- The iron of a squirrel-cage rotor: it carries the flux and holds the cage's bars.
- Stator: bore 156, length 175, 48 slots, eight poles. The air gap should be 0.4 to 0.6 mm.
- Its sheets leave a disc from the bore that can be used here.
- Shaft: seat 52.05 in diameter, shrunk.
- An aluminium cage is cast through the core afterwards. Its end rings cover diameters 100 to 153 on both faces.
- Runs at 700 rpm with 32 N m, in oil mist. Torque should be smooth at low speed.
- Volume: 600 a year.

Alternating flux calls for thin sheets, so the core is a stack of 0.5 mm M400-50A, stamped from the disc that the stator leaves. It is 175 long to match the stator and 155 across, for a gap of 0.5. The bore is 52, 0.05 under the shaft's seat.

There are 34 slots, a number that differs from the stator's 48. They twist by 10 degrees from end to end. A stator slot pitch is 7.5 degrees, so each bar always spans more than one slot, which evens out the torque.

Each slot is a drop, 5.8 wide near the rim and 3.2 at its foot. The taper leaves iron teeth of about 7 to 8 mm all the way down. The drops lie between radii 53 and 76.2, so the end rings cover them. A 1.2 mm slit opens each to the air gap and limits flux leaking across its top.

The model, in CadQuery:

```python
"""Rotor core, at its finished size. A stock above 0 would leave that much to be ground from its outside and its bore."""

from math import acos, cos, degrees, radians, sin, sqrt
import cadquery as cq

CORE_L = 175
STATOR_BORE = 156
AIR_GAP = 0.5
ROTOR_D = STATOR_BORE - 2 * AIR_GAP
ROTOR_BARS = 34
SKEW = 10
BAR_SLIT = 1.2
BAR_TOP, BAR_FOOT = (73.3, 2.9), (55, 1.6)  # centre and radius of the bar's two ends
ROTOR_SEAT_D = 52


def polar(r, angle):
    return r * cos(radians(angle)), r * sin(radians(angle))


def rotor_bar():
    """One skewed slot of the rotor, open to the air gap by a slit."""
    (top, top_r), (foot, foot_r) = BAR_TOP, BAR_FOOT
    touch = degrees(acos((foot_r - top_r) / (top - foot)))  # where the flanks meet the ends
    top_x, top_y = polar(top_r, touch)
    foot_x, foot_y = polar(foot_r, touch)
    mid_x, mid_y = polar(top_r, 45)
    slit_y = BAR_SLIT / 2
    slit_start = top + sqrt(top_r**2 - slit_y**2)
    slit_end = ROTOR_D - top
    return (
        cq.Workplane("XY")
        .moveTo(foot + foot_x, -foot_y)
        .lineTo(top + top_x, -top_y)
        .threePointArc((top + mid_x, -mid_y), (slit_start, -slit_y))
        .lineTo(slit_end, -slit_y)
        .lineTo(slit_end, slit_y)
        .lineTo(slit_start, slit_y)
        .threePointArc((top + mid_x, mid_y), (top + top_x, top_y))
        .lineTo(foot + foot_x, foot_y)
        .threePointArc((foot - foot_r, 0), (foot + foot_x, -foot_y))
        .close()
        .twistExtrude(CORE_L, SKEW)
    )


stock = 0

bar = rotor_bar().solids().val()
bars = (
    cq.Workplane("XY")
    .polarArray(0, 0, 360, ROTOR_BARS)
    .eachpoint(lambda loc: bar.moved(loc))
)
core = (
    cq.Workplane("XY")
    .circle(ROTOR_D / 2 + stock)
    .circle(ROTOR_SEAT_D / 2 - stock)
    .extrude(CORE_L)
    .cut(bars)
)

result = core
```
